- This part is the stem of a vacuum gauge: it leads gas from the port flange up to the sensor housing and holds up the gauge's body.
- Heights are from the flange's sealing face. Both neighbours are 316L with Ø12 sockets on one axis.
- Flange socket: 2.5 to 6 mm, opening below into a Ø17.2 recess. Housing socket: 48 to 51 mm, opening above into a Ø14 chamber.
- The sockets' outer mouths, at 6 and 48 mm, are chamfered to Ø12.4, with flat faces around them.
- A baffle at 52.5 mm has a solid centre of Ø10.6, which must cover the bore.
- A hand pushes sideways with 150 N at 113 mm.
- Gas volume inside: at most 3.3 cm³.
- Port baked at 110 °C, body near 45 °C; little heat should pass.
- Chlorine, CF4, oxygen plasma; vacuum to 5 bar absolute; helium leakage below 1×10⁻⁹ mbar·l/s.
- Quantity: 4,000 yearly.

Bending and gas volume both call for a thick wall; heat flow calls for a thin one. Stock 316L tube, Ø12.7 with a Ø7.9 bore, balances all three. It is sawn, then turned at the ends to 48.5 mm.

- **Strength:** the weakest section is the Ø11.95 spigot at the flange. There 150 N × 107 mm on 135 mm³ gives 118 MPa, against a yield of about 170 MPa. A 1 mm wall would reach 268 MPa.
- **Volume:** the bore holds 2.4 cm³. With the 1 mm wall it would hold 4.4 cm³.
- **Heat:** 15 W/mK × 78 mm² × 65 K / 42 mm is about 1.8 W.
- **Ends:** spigots 3.5 and 3 mm long finish flush with the sockets' inner ends, so both seams can be laser welded from the vacuum side. The shoulders, 42 mm apart, bear on the flat faces and set the housing's height.
- **Bore:** well inside the baffle's Ø10.6 centre.

The model, in build123d:

```python
"""Inlet tube. Z = 0 is its lower end, 2.5 mm above the flange's sealing face."""

from build123d import *

STEM_H = 44
SLIP = 0.05
KF_RECESS_H = 2.5
FLANGE_H = 6
TUBE_D = 12.7
TUBE_BORE = 7.9  # 150 N on the cap bends the stem to 118 MPa
SOCKET_D = 12  # weld sockets for the tube's ends
HOLLOW_H = 4
HOUSING_FLOOR = 7
TUBE_L = STEM_H + HOUSING_FLOOR - KF_RECESS_H
UP = (Align.CENTER, Align.CENTER, Align.MIN)

with BuildPart() as tube:
    Cylinder((SOCKET_D - SLIP) / 2, TUBE_L, align=UP)
    with Locations((0, 0, FLANGE_H - KF_RECESS_H)):
        Cylinder(TUBE_D / 2, STEM_H + HOLLOW_H - FLANGE_H, align=UP)
    Hole(TUBE_BORE / 2)

result = tube.part
```
